- Takes up gear play in one gripper finger by pushing it toward open, so that an empty finger doesn't flop.
- Datum: the finger's pivot axis.
- Room: round a 6.5 mm hub, in a 2.5 mm gap between the toothed sector's face and a fixed cheek.
- Fixed anchor: a 4 mm pin, 8 mm from the pivot.
- Moving anchor: a 1 mm hole through the sector, 5 mm from the pivot, with a mouth 1.8 mm wide and 0.7 mm deep on the spring's side. With the finger shut it stands 206 degrees counter-clockwise from the pin, seen from the sector's other face. Opening turns it back 53 degrees.
- The finger's weight gives up to 3 N mm in any attitude.
- The motor must overcome the spring: 20 N mm at most.
- Stop-start work over two shifts, indoors.
- 3,000 a year.

A torsion spring fits the ring of space round the hub. I wind it from 0.5 mm spring steel wire. Fitted, with the finger 30 degrees open, its mean diameter is 7.8 mm, which leaves 0.4 mm round the hub for the coil to tighten as the finger shuts.

About 3.3 turns at 0.52 mm pitch take 2.2 mm of the 2.5 mm gap. The rate is 206,000 × 0.5⁴ / (64 × 7.8 × 3.26) = 7.9 N mm per radian, so the 53 degree swing changes the torque by only 7 N mm. Preloaded to 7 N mm when open, it reaches 14 N mm when shut. That is over twice the finger's weight everywhere and under the motor's limit.

The program draws the spring free, as it is wound. Wound to its fitted shape instead, it would give no torque at 30 degrees open and no preload. 7 N mm at 7.9 N mm per radian is 51 degrees of wind at full opening, and 23 degrees more at 30 degrees open. The free spring therefore has 74 degrees less turn between its legs than the fitted one: 3.06 turns at 8.3 mm mean diameter, from the same length of wire. Winding up hardly changes the coil's height, so I wind it at 0.55 mm pitch. That falls to 0.52 mm as fitted and 0.51 mm when shut, where the turns still clear each other.

Bending stress at 14 N mm is 32 × 14 / (π × 0.5³) = 1,140 MPa, which hard-drawn spring wire of this size bears. One straight leg rests on the pin. The other turns through a 1 mm radius into a hook for the hole.

CAD program (build123d, mm):

```python
"""Sector spring, drawn free, as it is wound. Fitted, it keeps the sector on the flank that grips, with 7 N mm when open and 14 when shut, against 3 N mm of the finger's weight."""

import math
from build123d import *

PIN_D = 4
STOP_R = 8
HOOK_HOLE = (-2.2, 4.5)
HOOK_HOLE_D = 1
WIRE_D = 0.5
COIL_R = 3.9
COIL_PITCH = 0.52
COILS = 3
SPRING_Z = -4.85
SPRING_LEG = 7.5
HOOK_R = 1
HOOK_L = 2
POSE = 30
SPRING_WIND = 74  # degrees, from the free spring to the fitted one at POSE


def spring_path():
    """Wire of a sector's torsion spring, sized as fitted and drawn unwound: leg for the stop pin, coils, leg, and a hook for its hole. Gives the edges, and the coils' angle as fitted."""
    start = POSE - 90 + math.degrees(math.acos((COIL_R + (PIN_D + WIRE_D) / 2) / STOP_R))
    hole = Vector(HOOK_HOLE)
    hook = hole + Vector(hole.Y, -hole.X).normalized() * (HOOK_HOLE_D - WIRE_D) / 2
    angle = 360 * COILS + (math.degrees(math.atan2(hook.Y, hook.X) - math.acos(COIL_R / hook.length)) - start) % 360
    slack = angle / (angle - SPRING_WIND)  # the same wire and height, in fewer and wider turns
    coil = Pos(0, 0, SPRING_Z) * Rot(0, 0, start) * Edge.make_helix(COIL_PITCH * slack, COIL_PITCH * angle / 360, COIL_R * slack)
    knee = coil @ 1 + (coil % 1) * (math.sqrt(hook.length**2 - COIL_R**2) - HOOK_R)
    up = (Vector(0, 0, 1) - (coil % 1) * (coil % 1).Z).normalized()
    bend = Edge.make_tangent_arc(knee, coil % 1, knee + (coil % 1 + up) * HOOK_R)
    return [Edge.make_line(coil @ 0 - (coil % 0) * SPRING_LEG, coil @ 0), coil, Edge.make_line(coil @ 1, knee), bend, Edge.make_line(bend @ 1, bend @ 1 + up * HOOK_L)], angle


edges, _ = spring_path()
with BuildPart() as spring:
    with BuildSketch(Plane(edges[0] @ 0, z_dir=edges[0] % 0)):
        Circle(WIRE_D / 2)
    sweep(path=Wire(edges))

result = spring.part
```
